Four equal posts hold a steel shelf above the electronics floor of a delivery robot, at the corners of a 160 x 270 mm rectangle. Please design the post.

Floor and shelf are 192 apart, face to face. One M5 screw comes through each plate on the post's centre line and reaches 11 mm in at the bottom, 8 mm at the top. The edge of a circuit board passes 13 mm from that line. One post also has to take a 19 mm square adhesive cable-tie pad. A guest who leans on the robot loads a post with up to 300 N; a push of 100 N against the body is shared by all four as a sideways force. That makes 8,000 posts a year, so labour on each counts.

At 8,000 a year I want a post that is nearly finished when it arrives. Standard 20 x 20 slotted extrusion in 6063-T6 has a 4.2 mm bore down its middle, which is the tapping size for M5. So the post is sawn to 192 and tapped 14 deep at both ends, which takes either screw with thread to spare.

The 20 mm section leaves 3 mm to the circuit board and a face wide enough for the tie pad.

Load is small. The section has about 190 mm², so 300 N gives 1.6 MPa. The sideways push is 25 N per post; over half the length that is 2.4 N m at each end. The end face bears 10 mm out from the screw, so the screw has to hold 240 N, which a tightened M5 does easily.

The model, in CadQuery:

```python
"""Lower upright."""

import cadquery as cq

DECK_Z = 238
DECK_T = 6
DECK_TOP = DECK_Z + DECK_T
NECK_H = 42
FLOOR_Z, FLOOR_T = DECK_TOP + NECK_H, 5
FLOOR_TOP = FLOOR_Z + FLOOR_T
PROFILE, PROFILE_BORE, PROFILE_TAP = 20, 4.2, 14  # 20 x 20 slot 6 extrusion
SHELF_Z = 483


def profile_outline():
    h = PROFILE / 2
    side = [(h, 1 - h), (h, -3), (h - 1.8, -3), (h - 1.8, -5.5), (h - 3.3, -5.5), (4, -2.8), (4, 2.8), (h - 3.3, 5.5), (h - 1.8, 5.5), (h - 1.8, 3),
            (h, 3), (h, h - 1)]
    return [(x * c - y * s, x * s + y * c) for c, s in ((1, 0), (0, 1), (-1, 0), (0, -1)) for x, y in side]


length = SHELF_Z - FLOOR_TOP

result = (
    cq.Workplane("XY")
    .polyline(profile_outline())
    .close()
    .extrude(length)
    .faces(">Z")
    .workplane(origin=(0, 0, length))
    .hole(PROFILE_BORE)
    .faces(">Z")
    .workplane(origin=(0, 0, length))
    .hole(5, PROFILE_TAP)
    .faces("<Z")
    .workplane(origin=(0, 0, 0))
    .hole(5, PROFILE_TAP)
)
```
